Heel wheel of a rolling toy boot: it carries a rubber tyre and is pushed onto a steel axle. Distances are outward from the boot's middle.
- Axle: 2.0 mm, ends at 16.3; its height above the floor is 12.5
- Gearbox bearing ends at 12.6; the wheel must not rub on it
- Sole opening near the floor ends at 16.8
- Tyre: soft rubber, 25 mm outside, 20.7 mm inside, 2.5 mm wide. It must not creep toward the gearbox
- Pressed on blind at assembly: it must come to rest in the right place by itself
- Torque up to 55 mN m, load 16 N
- Indoors, on dusty floors
- Four in each robot, which makes 400,000 a year

Placing it without a gauge is the main point. The hub is blind: its 1 mm floor meets the axle's end, and the wheel's inner face then stands at 12.8 mm, 0.2 mm clear of the bearing. The bore is 1.97 mm, a press fit on the 2 mm axle over 3.5 mm.

The rim is 21 mm across, so the tyre is stretched by 0.3 mm and grips. A flange 1 mm wide and 0.8 mm high on the inner side keeps it off the gearbox. The outer side is plain, so the tyre slips on from there; in use the edge of the sole's opening, 0.5 mm away, keeps it from leaving.

Hub and rim are joined by a 1.4 mm web and are themselves about 1.2 mm thick, so the wheel cools evenly and stays round. It is injection moulded in ABS, which is stiff enough to hold the press fit and cheap at four a robot.

The part in CadQuery (millimetres):

```python
"""Wheel. The axle runs along z: z = 0 is the wheel's inner face, 12.8 mm from the boot's middle, and z grows outward."""

import math
import cadquery as cq

BOSS_DRAFT = 0.6
LEAD_IN = 0.3
TIGHT = 0.03
GEAR_PIN = 2
RIM_D = 21
WHEEL_W = 3.5
RIM_FLANGE = 1
HUB_FLOOR = 1


def slope(degrees):
    return math.tan(math.radians(degrees))


def profile(points):
    """A sketch of (radius, height), to revolve about z."""
    return cq.Workplane("XZ").polyline(points).close()


def spoked(d, width, hub, inside):
    """A sketch to revolve: hub and rim on a web at z = 0."""
    r, b, lean = d / 2, inside / 2, slope(BOSS_DRAFT)
    return profile([
        (b, 0.2), (b + 0.2, 0), (r, 0), (r - width * lean, width - LEAD_IN),
        (r - LEAD_IN, width), (r - 1.2, width), (r - 1.3, 1.4), (b + 1.3, 1.4),
        (b + 1.15, hub), (b + 0.2, hub), (b, hub - 0.2),
    ])


def make_wheel():
    axis = (0, 0, 0), (0, 1, 0)
    wheel = spoked(RIM_D, WHEEL_W, WHEEL_W, GEAR_PIN - TIGHT).revolve(360, *axis)
    r = (GEAR_PIN - TIGHT) / 2
    stop = profile([
        (0, WHEEL_W), (r, WHEEL_W), (r, WHEEL_W - 1), (r + 1.15, WHEEL_W - 1),
        (r + 1.15, WHEEL_W + HUB_FLOOR - LEAD_IN),
        (r + 1.15 - LEAD_IN, WHEEL_W + HUB_FLOOR), (0, WHEEL_W + HUB_FLOOR),
    ]).revolve(360, *axis)  # the axle's stop
    flange = profile([
        (RIM_D / 2 - 1, 0), (RIM_D / 2 + 0.8, 0),
        (RIM_D / 2 + 0.8, RIM_FLANGE), (RIM_D / 2 - 1, RIM_FLANGE),
    ]).revolve(360, *axis)  # the tyre lies between this flange and the sole
    return wheel.union(stop).union(flange)


result = make_wheel()
```
